Two braided cords, each 1.2 mm thick, loop over a hanging ring of 2 mm wire. Their four legs come straight down and must be gathered just below it, then released to spread. Take the underside of the ring wire as datum. There the legs stand at the corners of a rectangle 1.3 × 3.3 mm between centres, so they need a round passage of at least 4.75 mm. Further down they fan out at about 40° from the vertical to a wooden disc 72 mm below the datum. The gathering piece must stay up against the ring and hold the cords against slipping lengthways once the disc is level. At the worst load, 60 N on the ring, each leg pulls 20 N, about 13 N of it outwards where the cords spread. It hangs outdoors in view, with gold-coloured metal around it. 20,000 are needed a year.

The cords do most of the holding: because they spread below, their tension pushes the piece up against the ring. It only has to contain them and give glue something to grip.

A 13 mm ball does this and looks the same from every side. It is turned from 14 mm bar in free-cutting brass C360, which suits small turned parts in this number, then tumbled and lacquered.

The 5 mm bore passes the 4.75 mm bundle and leaves room for epoxy between the cords. It is about 11.6 mm long and stays free of lacquer, so the glue meets bare brass. The wall is 4 mm at the middle, far more than 13 N needs.

The cords bend only at the lower mouth, so that one is countersunk to 5.6 mm to take off the sharp edge.

The model, in FreeCAD:

```python
"""Ball, as it hangs. Its centre is the origin, 6 mm below the underside of the ring wire."""

from math import sqrt
import FreeCAD as App
import Part
from FreeCAD import Vector

BALL_D = 13
BALL_BORE, BALL_MOUTH = 5, 5.6  # countersunk where the cords spread


def seated(diameter, hole):
    """From the centre of a ball to the mouth of a hole through it."""
    return sqrt(diameter**2 - hole**2) / 2


mouth_z = -seated(BALL_D, BALL_MOUTH)
sink_depth = (BALL_MOUTH - BALL_BORE) / 2  # 90 degree countersink

sink = Vector(BALL_BORE / 2, 0, mouth_z + sink_depth)
mouth = Vector(BALL_MOUTH / 2, 0, mouth_z)
top = Vector(BALL_BORE / 2, 0, seated(BALL_D, BALL_BORE))

profile = Part.Wire([
    Part.LineSegment(sink, mouth).toShape(),
    Part.Arc(mouth, Vector(BALL_D / 2, 0, 0), top).toShape(),
    Part.LineSegment(top, sink).toShape(),
])
result = Part.Face(profile).revolve(Vector(0, 0, 0), Vector(0, 0, 1), 360)
Part.show(result)
```
